Where a 10 mm rubber mains cord leaves the foot of a power tool's grip, something has to keep it from chafing on the edge of the hole. The hole is 15 mm across in a wall 2.8 mm thick, and it is split along its axis between two half shells that close on each other; the foot's outside is about 34 x 32 mm. The cord is dragged over concrete and bent to every side, but a separate clamp inside takes the pull. The tool is built by hand, 2,000 times a year.

The cord must bend at the exit without touching a hard edge, so I line the hole with a soft rubber sleeve. It needs no strength along the cord, since the clamp holds that.

A groove 15 mm across and 2.8 mm wide fits the hole and the wall. The fitter lays the sleeve in one half shell and the other half closes round it, so nothing has to be squeezed through the hole. The inner flange, 18 mm across, and the outer shoulder, 22 mm across, keep it from being pulled out or pushed in. The shoulder still lies within the 32 mm width of the foot.

The bore is 10 mm, close on the cord; talc helps the cord through the sleeve's 55 mm. Over the last 4 mm it opens to 11.5 mm, so a cord that is pulled a little sideways meets a slope. The slope leans only 11 degrees, and a cord that is bent further bears on the inner rim of the mouth, so this rim has a radius of 1 mm; a sharp one would chafe the sheath. Outside, the sleeve tapers from 22 to 15 mm over 50 mm and gives way more easily toward its end.

The sleeve has to stop sharp bending as well as chafing. A cord that is dragged and bent to every side, and flexes at one spot, does so until its strands break, and it carries mains. The guard on a hand-held tool's cord usually reaches five cord diameters past the hole, here 50 mm, and so does this sleeve. A cord that is bent square, evenly over that length, takes a radius of 50 / 1.57 = 32 mm. A sleeve that stood only 7 mm out, less than the cord's own diameter, would leave it 4.5 mm.

When the tool lies on its stand, the foot is 93 mm above the floor and the sleeve ends 43 mm above it. The cord's path there turns off right under the foot, so I ask the cord's designer to lead it straight through the sleeve's 50 mm and then down to the floor in a bend of 55 mm radius.

CAD program (FreeCAD, mm):

```python
"""Cord sleeve."""

import math
import FreeCAD as App
import Part
from FreeCAD import Vector

SHELL_WALL = 2.8
CORD_D = 10
TAIL_L = 5 * CORD_D  # past the hole, against sharp bending


def outline(corners):
    """A face in the XZ plane from corners (x, z) or (x, z, radius)."""
    spots = [Vector(c[0], 0, c[1]) for c in corners]
    ends = []
    for k, (corner, spot) in enumerate(zip(corners, spots)):
        if len(corner) < 3:
            ends.append((spot, None, spot))
            continue
        back = (spots[k - 1] - spot).normalize()
        ahead = (spots[(k + 1) % len(spots)] - spot).normalize()
        half = back.getAngle(ahead) / 2
        leg = corner[2] / math.tan(half)
        rise = corner[2] / math.sin(half) - corner[2]
        ends.append((spot + back * leg, spot + (back + ahead).normalize() * rise, spot + ahead * leg))
    edges = []
    for k, (start, middle, end) in enumerate(ends):
        if (start - ends[k - 1][2]).Length > 1e-6:
            edges.append(Part.LineSegment(ends[k - 1][2], start).toShape())
        if middle is not None:
            edges.append(Part.Arc(start, middle, end).toShape())
    return Part.Face(Part.Wire(edges))


def upright(profile):
    """Revolves corners (z, diameter) or (z, diameter, radius) about the z axis."""
    face = outline([(c[1] / 2, c[0], *c[2:]) for c in profile])
    return Part.makeSolid(face.revolve(Vector(0, 0, 0), Vector(0, 0, 1), 360))


sleeve = upright([
    (-TAIL_L, CORD_D + 1.5, 1),  # a cord that is bent far bears on this rim
    (-TAIL_L, 15, 0.5),  # leaves room for the rim's radius
    (0, 22),
    (0, 15),
    (SHELL_WALL, 15),
    (SHELL_WALL, 18),
    (SHELL_WALL + 2.5, 18),
    (SHELL_WALL + 2.5, CORD_D),
    (4 - TAIL_L, CORD_D),
])

result = sleeve
Part.show(result)
```
